- Closes the front of an underwater robot's dry hull and carries its hollow nose. One a year.
- Datum: the face toward the nose, on the hull's axis; y is up and x points to starboard, angles count from x toward y.
- Behind: a ring of 250 mm, bore 190, with eight M5 threads on a 236 mm circle from 22.5°. A 4 mm dowel at 101° on that circle stands out 5 mm. The ring holds its own face seal, 223 mm mean diameter.
- Ahead: a nose of 250 mm, bore 200, without a seal. Its eight M5 screws on a 226 mm circle, from 0°, enter 10 mm.
- Nose side: connector M16 x 1.5 on the axis; M5 stud at (0, -52) with 1.5 kg of ballast; M3 leak probe at (0, -91).
- Hull side: a socket on two M3 screws at (±24, -22), seated 15 mm behind the datum.
- Nose and hull must share their air.
- Water at 10 m squeezes the rim with 4.9 kN. Fresh water.

The cap has to centre on two neighbours and bring the seal for one, so it is turned from 6061 bar, groove included, and its holes are then milled.

A 199.6 mm spigot enters the nose and a 189.8 mm one the ring, each 5 mm long. The nose brings no seal, so a groove for 3 mm cord is cut at 209 mm mean diameter, inside both screw circles. No screw hole then leads past it.

The rim is 25 mm thick. Its ring screws sink 9 mm, so that the nose lies flat over their heads, and M5 x 25 screws still reach 9 mm into the ring. The nose's threads are blind, 11.5 mm deep.

Since both sides hold air, the floor carries no water pressure. A 176 mm recess, 15 mm deep, takes out about 1 kg and gives the socket its room. A 4.2 mm hole near the top joins the two air spaces.

CAD program (FreeCAD, mm):

```python
"""Bow cap. z = 0 is the face that takes the nose."""

import FreeCAD as App
import Part
from FreeCAD import Vector
from math import cos, radians, sin

HULL_D = 250
HULL_R = HULL_D / 2
CAP_T = 25
RING_BORE = 190
SLIP, PLASTIC_SLIP = 0.2, 0.4  # play on the diameter in metal, and in plastics that shrink in cold water
LEAD = 1  # lead-in chamfer of the large pieces
EDGE = 0.4  # broken edges at the seams
FACE_DEPTH = 2.4
FACE_W = 4
NOSE_SEAL_D = 209
PILOT_L, RECESS_D, FLOOR_T = 5, 176, 15
CAP_BOLTS = 8
CAP_BOLT_R = 118
CAP_SINK = 9
DOWEL_D = 4
DOWEL_ANGLE = 101
NOSE_BOLTS = 8
NOSE_BOLT_R = 113
NOSE_BORE = 200
BOW_TRIM_AT = (0, -52)
STUD_DEPTH = 8  # M5 thread for the ballast's stud
FEED_D = 16
BREATHER_D, BREATHER_AT = 4.2, (0, 80)  # opens the nose to the hull's air, so that vacuum test and relief valve serve both
NOSE_PROBE_AT = (0, -91)
ARRAY_AT = (0, -22)
ARRAY_PITCH = 48
METRIC = {3: (0.5, 3.4, 5.5, 2.5), 4: (0.7, 4.5, 7, 3), 5: (0.8, 5.5, 8.5, 4), 6: (1, 6.6, 10, 5), 8: (1.25, 9, 13, 6)}


def polar(r, angle):
    return r * cos(radians(angle)), r * sin(radians(angle))


def turned(points):
    """A turned piece, from its half section as (radius, z)."""
    wire = Part.makePolygon([Vector(r, 0, z) for r, z in [*points, points[0]]])
    return Part.Face(wire).revolve(Vector(0, 0, 0), Vector(0, 0, 1), 360)


def groove(floor_r, top_r, z, width):
    return turned([(floor_r, z), (top_r, z), (top_r, z + width), (floor_r, z + width)])


def drilled_depth(d, depth):
    """How deep the core hole of a blind thread goes at full diameter."""
    return depth + 3 * METRIC[d][0]


def tapped(d, depth):
    """A blind tapped hole down from z = 0, with its core hole and drill point."""
    core, deep = (d - METRIC[d][0]) / 2, drilled_depth(d, depth)
    return turned([(0, 0), (d / 2, 0), (d / 2, -depth), (core, -depth), (core, -deep), (0, -deep - 0.6 * core)])


def ring_of(count, r, start=0):
    return [polar(r, start + k * 360 / count) for k in range(count)]


FLIP = App.Rotation(Vector(1, 0, 0), 180)
CAP_HOLES = ring_of(CAP_BOLTS, CAP_BOLT_R, 180 / CAP_BOLTS)
NOSE_THREADS = ring_of(NOSE_BOLTS, NOSE_BOLT_R)
ARRAY_HOLES = [(ARRAY_AT[0] + side * ARRAY_PITCH / 2, ARRAY_AT[1]) for side in (-1, 1)]
DOWEL_HOLE = polar(CAP_BOLT_R, DOWEL_ANGLE)
M5_DEPTH = 11.5
M3_DEPTH = 7.5
PILOT_R = (RING_BORE - SLIP) / 2
CAP_OUTSIDE = [(HULL_R - EDGE, 0), (HULL_R, EDGE), (HULL_R, CAP_T - EDGE), (HULL_R - EDGE, CAP_T),
               (PILOT_R, CAP_T), (PILOT_R, CAP_T + PILOT_L - LEAD), (PILOT_R - LEAD, CAP_T + PILOT_L)]
CAP_RECESS = [(RECESS_D / 2 + LEAD, CAP_T + PILOT_L), (RECESS_D / 2, CAP_T + PILOT_L - LEAD), (RECESS_D / 2, FLOOR_T + LEAD), (RECESS_D / 2 - LEAD, FLOOR_T)]
NOSE_PILOT_R = (NOSE_BORE - PLASTIC_SLIP) / 2
NOSE_PILOT = [(NOSE_PILOT_R - LEAD, -PILOT_L), (NOSE_PILOT_R, LEAD - PILOT_L), (NOSE_PILOT_R, 0)]
CAP_SINK_D = 9.5


def cap_fixing():
    """The holes by which the cap is screwed to its ring, and the one for the ring's dowel."""
    holes = []
    for x, y in CAP_HOLES:
        holes.append(Part.makeCylinder(CAP_SINK_D / 2, CAP_SINK, Vector(x, y, 0)))
        holes.append(Part.makeCylinder(METRIC[5][1] / 2, CAP_T, Vector(x, y, 0)))
    holes.append(Part.makeCylinder((DOWEL_D + SLIP) / 2, PILOT_L + 1, Vector(*DOWEL_HOLE, CAP_T - PILOT_L - 1)))
    return holes[0].multiFuse(holes[1:]).removeSplitter()


def tapped_up(d, depth, at, z):
    """A blind tapped hole that goes up from z."""
    return tapped(d, depth).transformed(App.Placement(Vector(*at, z), FLIP).toMatrix())


def through(d, at):
    """A hole through the floor of the cap."""
    return Part.makeCylinder(d / 2, PILOT_L + FLOOR_T + 2, Vector(*at, -PILOT_L - 1))


cap = turned([(0, -PILOT_L), *NOSE_PILOT, *CAP_OUTSIDE, *CAP_RECESS, (0, FLOOR_T)])
cap = cap.cut(groove((NOSE_SEAL_D - FACE_W) / 2, (NOSE_SEAL_D + FACE_W) / 2, 0, FACE_DEPTH))
cap = cap.cut(cap_fixing())
for p in NOSE_THREADS:
    cap = cap.cut(tapped_up(5, M5_DEPTH, p, 0))
cap = cap.cut(tapped_up(5, STUD_DEPTH, BOW_TRIM_AT, -PILOT_L))
cap = cap.cut(tapped_up(3, M3_DEPTH, NOSE_PROBE_AT, -PILOT_L))
for p in ARRAY_HOLES:
    cap = cap.cut(tapped(3, M3_DEPTH).translated(Vector(*p, FLOOR_T)))
cap = cap.cut(through(BREATHER_D, BREATHER_AT))
cap = cap.cut(through(FEED_D, (0, 0)))

result = cap
Part.show(result)
```
